This housing for a board-mounted click switch carries two 0.2 mm thick metal terminals, centres a 4.8 mm spring dome, guides a 4.7 mm plunger flange and holds down a 0.25 mm cover without loose fasteners. From the switch's axis and the terminals' flat top face, the board is 0.9 mm below and the cover's underside 2.15 mm above, with four 1.0 mm holes on a 4.3 mm square; 0.6 mm wide legs leave at y = ±2.25 mm and are bent down over a tool, their inner faces at x = ±3.2 mm, while a 1.4 mm contact on the axis and ribs at x = ±2.25 mm stay bare. It must take 30 N on the centre contact, keep flux out during soldering at 255 °C for 5 s, stand damp and meet UL 94 V-0, at 20 million a year.

Flux must stay out, so the plastic is injection moulded round the flat terminals and shrinks on to them. PBT-GF30 V0 meets the flame rating and hardly swells in damp.

The body is 6.0 mm square, which leaves 0.2 mm to the legs for their first bend. Notches under the legs admit the bending tool. The cavity is 4.9 mm across at its floor: 0.05 mm a side round the dome, and about 0.11 mm round the flange. Its wall is still 0.5 mm thick at the top.

Four outer feet set the height on the board. A fifth, 3.6 mm round, backs the centre contact, so 30 N goes into the board instead of bending the floor. Three 0.6 mm holes are left by pins that press the contact and ribs against the mould and keep them bare.

Four 0.9 mm posts pass through the cover and are hot staked into 1.3 mm heads, which overlap its holes by 0.15 mm all round.

The model, in FreeCAD:

```python
"""Base. The moulding round both terminals; in the hot mould it is larger by grow, and the metal is not."""

import FreeCAD as App
import Part
from FreeCAD import Vector
from math import pi, radians, tan

LEG_PITCH = 4.5
LEG_L = 3.4
STROKE = 0.2
BODY, BODY_H, CORNER_R, DRAFT = 6, 2.7, 0.4, 0.5
FOOT, FOOT_H, FOOT_X = 0.9, 0.35, 2
NOTCH_W, NOTCH_H, NOTCH_DEEP = 0.9, 0.35, 0.3  # room under each leg for the anvil that it is bent over
POST_PITCH, HEAD_D, HEAD_H, HEAD_R = 4.3, 1.3, 0.4, 0.3
POST_D = 0.9
CAVITY_D = 4.9  # its floor is flush with the strip, so that contact and ribs stand clear
ANVIL_D = 3.6  # a fifth standoff, which backs the centre contact against the board
PIN_D = 0.6  # holes of the pins that clamp contact and ribs against the mould's face
STRIP_T, LEG_W, BEND_R = 0.2, 0.6, 0.2
LEG_X = BODY / 2 + BEND_R + STRIP_T / 2  # the first bend starts at the wall
CONTACT_D, TONGUE_W = 1.4, 2.4
PAD_X, RIB_W, RIB_L, RIB_H, RIB_R = 2.25, 0.25, 1.6, 0.25, 0.1
ARM_W, ARM_END, ROOT_R = 1.05, 1.4, 0.1
DOME_RISE = 0.16
PRELOAD = 0.05  # more than the 0.035 by which cavity, plunger and dome scatter; DOME_RISE is that of the free dome
CONTACT_H = RIB_H + DOME_RISE - PRELOAD - STROKE  # the crown snaps through to just below its rim
COVER_T = 0.25
BODY_Z = -STRIP_T - NOTCH_H
SEAT_Z = BODY_Z - FOOT_H
TIP_Z = SEAT_Z - LEG_L
COVER_Z = BODY_Z + BODY_H


def block(width, length, height, x, y, z):
    """A box centred on x and y, standing on height z."""
    return Part.makeBox(width, length, height, Vector(x - width / 2, y - length / 2, z))


def grid(x_pitch, y_pitch):
    """The four points of a 2 x 2 pattern about the origin."""
    return [(x * x_pitch / 2, y * y_pitch / 2) for x in (-1, 1) for y in (-1, 1)]


def rounded(width, length, radius, z):
    """A rectangle with round corners at height z."""
    x, y = width / 2 - radius, length / 2 - radius
    centres = [(x, y), (-x, y), (-x, -y), (x, -y)]
    arcs = [
        Part.makeCircle(radius, Vector(cx, cy, z), Vector(0, 0, 1), 90 * i, 90 * (i + 1))
        for i, (cx, cy) in enumerate(centres)
    ]
    edges = []
    for i, arc in enumerate(arcs):
        edges.append(Part.makeLine(arcs[i - 1].Vertexes[-1].Point, arc.Vertexes[0].Point))
        edges.append(arc)
    return Part.Wire(edges)


def contact_bump():
    """A round bump with a flat top and walls at 45 degrees, standing on z = 0."""
    return Part.makeCone(CONTACT_D / 2 + CONTACT_H, CONTACT_D / 2, CONTACT_H)


def rib_bump():
    """A long bump with a flat top and walls at 45 degrees, standing on z = 0."""
    foot = rounded(RIB_W + 2 * RIB_H, RIB_L + 2 * RIB_H, RIB_R + RIB_H, 0)
    top = rounded(RIB_W, RIB_L, RIB_R, RIB_H)
    return Part.makeLoft([foot, top], True, True)


def terminal(side, arm_xs, arm_w, bump):
    """A straight rail at the front (side -1) or rear (side 1), and arms with solid contacts."""
    rail_y = side * LEG_PITCH / 2
    root_y = rail_y - side * LEG_W / 2
    # rail, to just outside the walls
    strip = block(2 * LEG_X, LEG_W, STRIP_T, 0, rail_y, -STRIP_T)
    # arms
    arms = [
        block(arm_w, LEG_PITCH / 2 + ARM_END, STRIP_T, x, (rail_y - side * ARM_END) / 2, -STRIP_T)
        for x in arm_xs
    ]
    strip = strip.multiFuse(arms).removeSplitter()
    roots = [
        e
        for e in strip.Edges
        if e.BoundBox.ZLength > STRIP_T / 2
        and abs(e.CenterOfMass.y - root_y) < 1e-3
        and abs(e.CenterOfMass.x) < BODY / 2
    ]
    strip = strip.makeFillet(ROOT_R, roots)
    # contacts
    for x in arm_xs:
        strip = strip.fuse(bump.translated(Vector(x, 0, 0)))
    return strip


def make_centre_terminal():
    """Joins the front legs to the round contact under the dome's crown."""
    return terminal(-1, [0], TONGUE_W, contact_bump())


def make_outer_terminal():
    """Joins the rear legs to the two ribs that carry the dome's rim."""
    return terminal(1, [-PAD_X, PAD_X], ARM_W, rib_bump())


def housing(staked):
    """The base's outer form and cavity; as moulded, its posts are straight and hold their heads' volume."""
    lean = COVER_Z * tan(radians(DRAFT))
    head = Part.makeCylinder(HEAD_D / 2, HEAD_H)
    head = head.makeFillet(HEAD_R, [e for e in head.Edges if e.BoundBox.ZMin > HEAD_H / 2])
    if not staked:
        head = Part.makeCylinder(POST_D / 2, head.Volume / (pi * POST_D**2 / 4))

    # body, drafted above the parting
    base = Part.makeLoft(
        [
            rounded(BODY, BODY, CORNER_R, BODY_Z),
            rounded(BODY, BODY, CORNER_R, 0),
            rounded(BODY - 2 * lean, BODY - 2 * lean, CORNER_R, COVER_Z),
        ],
        True,
        True,
    )
    # standoffs
    standoffs = [block(FOOT, FOOT, FOOT_H, x, y, SEAT_Z) for x, y in grid(2 * FOOT_X, BODY - FOOT)]
    standoffs.append(Part.makeCylinder(ANVIL_D / 2, FOOT_H, Vector(0, 0, SEAT_Z)))
    base = base.multiFuse(standoffs)
    # notches under the legs
    for x, y in grid(BODY, LEG_PITCH):
        base = base.cut(block(2 * NOTCH_DEEP, NOTCH_W, NOTCH_H, x, y, BODY_Z))
    # cavity
    base = base.cut(Part.makeCone(CAVITY_D / 2, CAVITY_D / 2 + lean, COVER_Z))
    # posts
    posts = []
    for x, y in grid(POST_PITCH, POST_PITCH):
        posts.append(Part.makeCylinder(POST_D / 2, COVER_T, Vector(x, y, COVER_Z)))
        posts.append(head.translated(Vector(x, y, COVER_Z + COVER_T)))
    return base.multiFuse(posts).removeSplitter()


staked = True
grow = 1

body = housing(staked)
body.scale(grow)
contact, rib = contact_bump(), rib_bump()
base = body.cut(make_centre_terminal()).cut(make_outer_terminal())
# the melt fills contact and ribs from below, and backs them
base = base.fuse(contact.translated(Vector(0, 0, -STRIP_T)))
for x in (-PAD_X, PAD_X):
    base = base.fuse(rib.translated(Vector(x, 0, -STRIP_T)))
# a clamping pin under each
for x in (-PAD_X, 0, PAD_X):
    base = base.cut(
        Part.makeCylinder(PIN_D / 2, -TIP_Z, Vector(x, 0, RIB_H - STRIP_T), Vector(0, 0, -1))
    )

result = base.removeSplitter()
Part.show(result)
```
